- Turns, or reads, the steering ring of a driverless truck. One sits on the steering motor's shaft and one on an angle encoder's.
- The ring has 90 external spur teeth, module 4, pressure angle 20°, 43 mm high. The shaft's axis is 216 mm from the ring's axis.
- The shaft end is 22 mm in diameter and 39.5 mm long, below a 30 mm shoulder. It has a 6 mm key whose top stands 13.5 mm from the axis. A washer and an M8 screw close the end.
- Ring torque: 570 N m rated, 900 N m peak, in both directions, with frequent reversals.
- Greased teeth, indoor dust.
- 80 a year.

The centre distance sets the teeth: 216 = 4 × (90 + z) / 2 gives 18, a ratio of 5:1. Eighteen teeth at 20° also escape undercutting.

At the peak the tooth force is 900 / 0.18 = 5 kN, and the pinion carries 180 N m. Over a 40 mm face that bends the tooth root to about 100 MPa. The key's side takes 16.4 kN on 39.5 × 2.5 mm, or 166 MPa. Reversing loads of that size call for 42CrMo4, blackened against rust.

The face is 40 mm, half a millimetre longer than the shaft end, so the washer clamps the pinion and not the shaft. The teeth are thinned by 0.3 mm for backlash. The keyway lies under a tooth, where the wall is thickest, and the bore has 0.5 mm lead-ins.

The blank is turned, the keyway broached and the teeth hobbed. The outline is open at both ends, so the hob runs straight through.

The model, in CadQuery:

```python
"""Pinion."""

from math import acos, cos, hypot, pi, radians, sin, tan
import cadquery as cq

LEAD_IN = 0.5
MODULE = 4
PINION_TEETH = 18
BACKLASH = 0.3
GEAR_W = 40
PINION_BORE = 22
KEY_W = 6
KEY_TOP = 13.8


def polar(r, angle):
    return r * cos(radians(angle)), r * sin(radians(angle))


def gear(teeth):
    """Involute spur teeth of 20 degrees as a closed wire, one of them on X."""
    pitch_r = MODULE * teeth / 2
    base, tip, root = pitch_r * cos(radians(20)), pitch_r + MODULE, pitch_r - 1.25 * MODULE

    def flank(r, k, hand):
        roll = acos(base / max(r, base))
        half = (pi * MODULE / 2 - BACKLASH) / (2 * pitch_r) + tan(radians(20)) - radians(20) - tan(roll) + roll
        return polar(r, 360 * k / teeth + hand * half * max(1, base / r) * 180 / pi)

    profile = cq.Workplane("XY").moveTo(*flank(root, 0, -1))
    for k in range(teeth):
        rising = [flank(base + (tip - base) * f, k, -1) for f in (0.1, 0.3, 0.6, 1)]
        falling = [flank(base + (tip - base) * f, k, 1) for f in (0.6, 0.3, 0.1, 0)]
        profile = (
            profile.lineTo(*flank(base, k, -1))
            .spline(rising, includeCurrent=True)
            .lineTo(*flank(tip, k, 1))
            .spline(falling, includeCurrent=True)
            .lineTo(*flank(root, k, 1))
            .lineTo(*flank(root, k + 1, -1))
        )
    return profile.close()


# Toothed blank with rounded roots
pinion = (
    gear(PINION_TEETH)
    .extrude(GEAR_W)
    .edges("|Z")
    .filter(lambda e: hypot(e.Center().x, e.Center().y) < MODULE * (PINION_TEETH / 2 - 1.2))
    .fillet(0.42 * MODULE)
)

# Bore with a lead-in at both ends
pinion = (
    pinion.faces(">Z")
    .workplane(origin=(0, 0, GEAR_W))
    .hole(PINION_BORE)
    .edges(cq.selectors.RadiusNthSelector(-1))
    .chamfer(LEAD_IN)
)

# Keyway
keyway = cq.Workplane("XY").box(KEY_TOP, KEY_W, GEAR_W, centered=(False, True, False))

result = pinion.cut(keyway)
```
